This light housing holds a lathe encoder's shaft in two 15 x 32 x 9 ball bearings, which start 1.5 mm in front of its mounting face and 15 mm behind it. The front outer ring slides under a spring; the rear one takes 200 N either way without float, with a 1.2 mm DIN 472 ring before it. It meets a 50 H7 register, or slides 1 mm each way, on M5 holes on a 56 mm square. Behind the face, a 58 mm cover starts at 17.5 mm: bore 54.5 to 23.5 mm, three radial M2.5 screws at 21.5 mm, then bore 53.6 from 24.7 to 29.5 mm, with a 51 x 1.5 O-ring. At 29 mm stand three M2 posts on radius 21, 20° past those screws, and, midway between two of them, a lamp board (two M2 screws 17 apart, 17.5 out; leads 14.5 out and 1 mm deeper; wire ends 22.8 out, which need room too). 6,000 a year; coolant mist.

Both bearings must share one axis, so one 32.01 mm bore runs from the front to a lip at 24 mm and is cut in one holding. The lip takes rearward thrust. The DIN 472 groove's front flank is 10.2 mm from the lip, just the bearing and its 1.2 ring, but a bearing may be 0.12 mm narrow, so the ring alone would leave float; a groove 32.2 across and 4 wide holds retaining compound round the rear bearing.

Aluminium 6061-T6 keeps it light. At 6,000 a year a forged blank saves the chips of cutting a square flange and a round barrel from one block, and its sound metal suits the bearing bore.

The pilot is 49.98 mm. Slots 6 wide and 17 long give M5 bolts 1.5 mm of slide each way. A 54.4 spigot centres the cover; behind it, a 51.2 groove floor squeezes the O-ring 20% in the 53.6 bore. A pocket 2 mm deep in the rear face clears the lamp's leads and wire ends. The M2 and M2.5 holes are blind.

The model, in CadQuery:

```python
"""Body."""

from math import cos, radians, sin
import cadquery as cq

EDGE = 0.5  # broken edges
FLANGE, FLANGE_T, CORNER_D = 68, 5, 90
SLOT_W, SLOT_L, SLOT_X, SLOT_Y = 6, 17, 23.5, 28  # M5 bolts on a square of 56
PILOT_D, PILOT_H = 49.98, 3  # 50 g6 register in the headstock's bracket
BARREL_D, BARREL_END = 58, 17.5
SPIGOT_D, SPIGOT_END, NECK_D, BODY_END, LIP_D = 54.4, 23.5, 53.5, 29, 28
SEAL_GROOVE_D = 51.2
SEAL_Z = 26.3
SEAL_W = 2
BEARING_W = 9
REAR_Z = 15
LIP_Z = REAR_Z + BEARING_W
SEAT_D = 32.01  # H6: the rear outer ring is bonded in; the front one slides on grease and follows its spring
BOND_D, BOND_W = 32.2, 4  # groove for the retaining compound round the rear bearing
BOND_Z = REAR_Z + (BEARING_W - BOND_W) / 2
RING_T = 1.2
RING_GROOVE_D = 33.7
RING_GROOVE_W = 1.3
RING_Z = REAR_Z - RING_T
POST_R = 21
POST_ANGLES = (60, 180, 300)
M2 = 2
M2_PITCH = 0.4
M2_DEPTH = 5
M2_DRILL_DEPTH = 6.5
OPTICS_ANGLE = 20
LAMP_SCREW_R = 17.5
LAMP_SCREW_PITCH = 17
RELIEF_R, RELIEF_END, RELIEF_W, RELIEF_DEPTH = 16, 21.3, 6, 2  # room under the lamp's legs and wire ends
COVER_SCREW = 2.5
COVER_PITCH = 0.45
COVER_SCREW_Z, COVER_SCREW_ANGLES = 21.5, (60, 180, 300)
COVER_TAP_DEPTH, COVER_DRILL_DEPTH = 5.5, 7
LAMP_HOLES = [(LAMP_SCREW_R, y * LAMP_SCREW_PITCH / 2) for y in (-1, 1)]


def polar(r, angle):
    return r * cos(radians(angle)), r * sin(radians(angle))


def turned(profile):
    """The solid of a half section of (diameter, z) points."""
    points = [(d / 2, z) for d, z in profile]
    return cq.Workplane("XZ").polyline(points).close().revolve(360, (0, 0), (0, 1))


def tapped(d, pitch, depth, drilled):
    """The room of a blind tapped hole that runs down from z = 0."""
    core = d - pitch
    return turned([(0, 0), (d, 0), (d, -depth), (core, -depth), (core, -drilled), (0, -drilled - 0.3 * core)])


flank = RING_Z + RING_GROOVE_W
flange = (
    cq.Workplane("XY")
    .rect(FLANGE, FLANGE)
    .extrude(FLANGE_T)
    .intersect(cq.Workplane("XY").circle(CORNER_D / 2).extrude(FLANGE_T))
    .cut(
        cq.Workplane("XY")
        .rarray(2 * SLOT_X, 2 * SLOT_Y, 2, 2)
        .slot2D(SLOT_L, SLOT_W)
        .extrude(FLANGE_T)
    )
)
top_rim = flange.faces(">Z").val().outerWire().Edges()
flange = flange.newObject(flange.faces("<Z").edges().vals() + top_rim).chamfer(EDGE)

body = flange.union(
    turned([(0, -PILOT_H), (PILOT_D - EDGE, -PILOT_H), (PILOT_D, EDGE / 2 - PILOT_H), (PILOT_D, FLANGE_T),
            (BARREL_D, FLANGE_T), (BARREL_D, BARREL_END), (SPIGOT_D, BARREL_END), (SPIGOT_D, SPIGOT_END), (NECK_D, SPIGOT_END + EDGE),
            (NECK_D, SEAL_Z - SEAL_W / 2), (SEAL_GROOVE_D, SEAL_Z - SEAL_W / 2), (SEAL_GROOVE_D, SEAL_Z + SEAL_W / 2),
            (NECK_D, SEAL_Z + SEAL_W / 2), (NECK_D, BODY_END - EDGE), (NECK_D - 2 * EDGE, BODY_END), (0, BODY_END)])
)
body = body.cut(
    turned([(0, -PILOT_H), (SEAT_D + 3 * EDGE, -PILOT_H), (SEAT_D, 1.5 * EDGE - PILOT_H), (SEAT_D, RING_Z),
            (RING_GROOVE_D, RING_Z), (RING_GROOVE_D, flank), (SEAT_D, flank),
            (SEAT_D, BOND_Z), (BOND_D, BOND_Z), (BOND_D, BOND_Z + BOND_W), (SEAT_D, BOND_Z + BOND_W), (SEAT_D, LIP_Z),
            (LIP_D, LIP_Z), (LIP_D, BODY_END), (0, BODY_END)])
)

cover_hole = (
    tapped(COVER_SCREW, COVER_PITCH, COVER_TAP_DEPTH, COVER_DRILL_DEPTH)
    .rotate((0, 0, 0), (0, 1, 0), 90)
    .translate((SPIGOT_D / 2, 0, COVER_SCREW_Z))
)
for a in COVER_SCREW_ANGLES:
    body = body.cut(cover_hole.rotate((0, 0, 0), (0, 0, 1), a))

back = cq.Plane(origin=(0, 0, BODY_END), xDir=(*polar(1, OPTICS_ANGLE), 0), normal=(0, 0, 1))
m2_hole = tapped(M2, M2_PITCH, M2_DEPTH, M2_DRILL_DEPTH).val()
body = body.cut(
    cq.Workplane(back)
    .pushPoints(LAMP_HOLES + [polar(POST_R, a) for a in POST_ANGLES])
    .eachpoint(lambda loc: m2_hole.moved(loc), True)
)
body = body.cut(
    cq.Workplane(back)
    .center(RELIEF_R, 0)
    .slot2D(2 * (RELIEF_END - RELIEF_R) + RELIEF_W, RELIEF_W)
    .extrude(-RELIEF_DEPTH)
)

result = body
```
